A floodlight tilts in this part, which is clamped on top of a mast. Heights are from the mast's flat top, widths from its axis.

- Mast top: 20 mm across, with a central M6 thread. A knob and washer, 17 mm high together, clamp the part; loosened, they let it turn.
- Lamp: 208 mm wide, with a pivot face at 105 mm on each side. Each face carries a rubber washer 3 mm thick, to be squeezed by 0.3 mm.
- Pivots: 6 mm plain shoulders that end under screw heads at 112.5 mm. A 1.6 mm washer and a wave washer, which works at 0.7 mm, also sit there.
- The lamp sweeps a radius of 92 mm about its pivots, and a 7 mm cord leaves it at that radius. It must pass over the knob.
- Load: 115 N down and 49 N sideways along the pivots' axis, shared by both pivots.
- Outdoors. 20,000 a year.

A U bent from one steel strip needs no joints. Its inner faces stand at 105 + 3 - 0.3 = 107.7 mm. Up to the screw heads that leaves 4.8 mm; less the washers' 2.3 mm, the strip is 2.5 mm thick.

It is 25 mm wide. Each arm takes 57.5 N, about 99 mm out from the edge of the mast's top: 5.7 N·m. The side load adds 24.5 N x 130 mm = 3.2 N·m. On a section modulus of 26 mm³ that is 340 MPa. Mild steel yields at 235 MPa, so I take S355.

The pivots are 130 mm up. The lamp needs 92 mm, the knob 17 mm and the strip 2.5 mm; the other 18 mm lets the cord pass.

Holes are 6.4 mm at the pivots and 6.6 mm in the base. Bends have an inside radius of 10 mm. It is blanked, pierced and bent in a progressive die, then powder coated.

The part in CadQuery (millimetres):

```python
"""Bracket."""

import cadquery as cq

HEAD_W = 208
EAR_X = 105
STRAP_W, STRAP_T, STRAP_BEND, STRAP_H, STRAP_HOLES = 25, 2.5, 10, 130, (6.6, 6.4)
FRICTION_GAP = 2.7
STRAP_X = EAR_X + FRICTION_GAP

inside = (
    cq.Workplane("XY", origin=(0, 0, STRAP_H + STRAP_T))
    .box(2 * STRAP_X, 2 * STRAP_W, 2 * STRAP_H)
    .edges("|Y")
    .fillet(STRAP_BEND)
)
profile = (
    cq.Workplane("YZ")
    .slot2D(2 * STRAP_H + STRAP_W, STRAP_W, 90)
    .moveTo(0, STRAP_H)
    .circle(STRAP_HOLES[1] / 2)
    .extrude(HEAD_W, both=True)
)

result = (
    cq.Workplane("XY", origin=(0, 0, STRAP_H + STRAP_T))
    .box(2 * (STRAP_X + STRAP_T), STRAP_W, 2 * (STRAP_H + STRAP_T))
    .edges("|Y")
    .fillet(STRAP_BEND + STRAP_T)
    .cut(inside)
    .intersect(profile)
    .faces("<Z")
    .workplane(origin=(0, 0, 0))
    .hole(STRAP_HOLES[0])
)
```
